A robot's forearm is turned by a toothed belt behind a steel plate. The belt is fitted, and its tension felt, through an opening in that plate. The part wanted closes the opening and also holds the sleeve that guides the torch cable.

Datum is the forearm's axis, square to the plate; angles run anticlockwise.

- Opening: four corners of 10 mm radius, centred 52 mm from the axis at 29°, 113°, 173° and 257°.
- Four M4 threads in the plate, 70 mm from the axis at the same angles.
- Sleeve: plastic, 50 mm outside, on the axis. Its flange is held by three M4 screws on a 61 mm circle at 30°, 150° and 270°.
- At 323° the motor's sliding plate comes to within 39 mm of the axis.
- The cable tugs and rubs; dust must stay off the belt.
- Yearly need: 400.

The sleeve's screws set the thickness. Three M4 threads cut straight into 3.04 mm sheet have four turns each, enough for a plastic flange and without loose nuts that could drop into the belt.

The outline is four corners of 8 mm radius round the fixing screws, joined by straight lines. It overlaps the opening by 11 to 14 mm on three sides. Towards the motor the edge runs only 36.5 mm from the axis, which clears the sliding plate by 2.5 mm at the end of its travel and still covers the opening by 5 mm.

The middle hole is 50.4 mm, so the sleeve drops through with 0.2 mm all round. Beside it, 3 mm of metal remains to the tapped holes.

Flat DC01 from the laser needs no tool. It is tapped, deburred and painted.

The part in OpenSCAD (millimetres):

```openscad
// Belt hatch. The forearm's axis stands at x = 0, y = 220; the face at z = 0 lies on the plate.

$fn = 96;

M4 = 4;
M4_CLEARANCE = 4.5;

ELBOW_OFFSET = 220;
J4_AT = [0, ELBOW_OFFSET];
SHEET = 3.04;
J4_MOTOR_AT = [61, 174];
J4_BELT_ANGLE = atan2(J4_MOTOR_AT[1] - ELBOW_OFFSET, J4_MOTOR_AT[0]);
HATCH_ANGLES = [for (angle = [66, 150, 210, 294]) J4_BELT_ANGLE + angle]; // the belt is fitted, and its tension felt, through this opening
HATCH_SCREWS = [for (angle = HATCH_ANGLES) polar(70, angle, J4_AT)];
CORNER_R = 8;
SLEEVE_D = 50;
SLEEVE_SCREWS = circle_of(3, 61, 30, J4_AT);

function polar(r, angle, at = [0, 0]) = at + r * [cos(angle), sin(angle)];

function circle_of(count, d, start = 0, at = [0, 0]) =
    [for (k = [0 : count - 1]) polar(d / 2, start + 360 * k / count, at)];

module discs(d, points) {
    for (at = points)
        translate(at) circle(d = d);
}

linear_extrude(height = SHEET)
    difference() {
        hull() discs(2 * CORNER_R, HATCH_SCREWS);
        discs(SLEEVE_D + 0.4, [J4_AT]);
        discs(M4_CLEARANCE, HATCH_SCREWS);
        discs(M4, SLEEVE_SCREWS);
    }
```
